When a car's wheel hits a large bump, something has to end the damper's stroke gently.

- It sits round a fixed 14 mm rod, on a flat steel base, and should stay there by itself.
- The rod's foot has two flats, 12 mm apart, and stands with them in a slot in the base, 20 mm long, 12.2 mm wide and 4 mm deep, which the stop must bridge.
- A flat steel plate, 38 mm across, comes down the rod from 122 mm above the base.
- The first 95 mm of the plate's travel must be free.
- After that it should be slowed over 12 to 18 mm, softly at first and then harder, with up to 3,400 N.
- Everything happens inside a steel tube of 42 mm bore.
- The plate has a recess 21 mm across at its centre, so the load must also land outside that.
- Some oil mist and damp.
- 800 a year.

The tube rules out solid rubber. This stop is 24 mm tall, and 16 mm of squeeze leaves it 8 mm. Solid rubber keeps its volume, here about 11 cm³, and the space left round the rod, with the slot, holds only about 10. Microcellular polyurethane closes its own pores instead, so I mould it in that.

At 24 mm tall it leaves 98 mm of free travel. Three equal ribs, about 29.5 mm across with 26.5 mm waists between them, carry the same force and squeeze together. The stop stiffens as the grooves between them fill and the pores close, so the force builds up gradually. Their 2 mm radii avoid sharp creases where a tear could start. The end faces are 26 mm across and reach past the plate's recess and the base's slot.

The bore is 13.5 mm and grips the rod. Walls of 6 to 8 mm are even enough to foam well, and the mould parts away from the end faces. Force against squeeze has to be measured on samples.

The part in FreeCAD (millimetres):

```python
"""Bump stop. Ribs that close up on each other, so that it stiffens as it is squeezed."""

import FreeCAD as App
import Part
from FreeCAD import Vector

BUMP_D, BUMP_WAIST, BUMP_H, BUMP_RIBS = 30, 26, 24, 3
STOP_BORE = 13.5


def section(*corners):
    """Half section to revolve, from (diameter, height) corners."""
    points = [Vector(d / 2, 0, z) for d, z in corners]
    return Part.Face(Part.makePolygon(points + points[:1]))


step = BUMP_H / BUMP_RIBS / 2
flank = [(BUMP_D if k % 2 else BUMP_WAIST, k * step) for k in range(2 * BUMP_RIBS + 1)]
stop = section((STOP_BORE, 0), *flank, (STOP_BORE, BUMP_H)).revolve(
    Vector(0, 0, 0), Vector(0, 0, 1), 360
)
ridges = [
    e
    for e in stop.Edges
    if isinstance(e.Curve, Part.Circle) and 1 < e.Curve.Center.z < BUMP_H - 1
]
stop = stop.makeFillet(step / 2, ridges)

result = stop
Part.show(result)
```
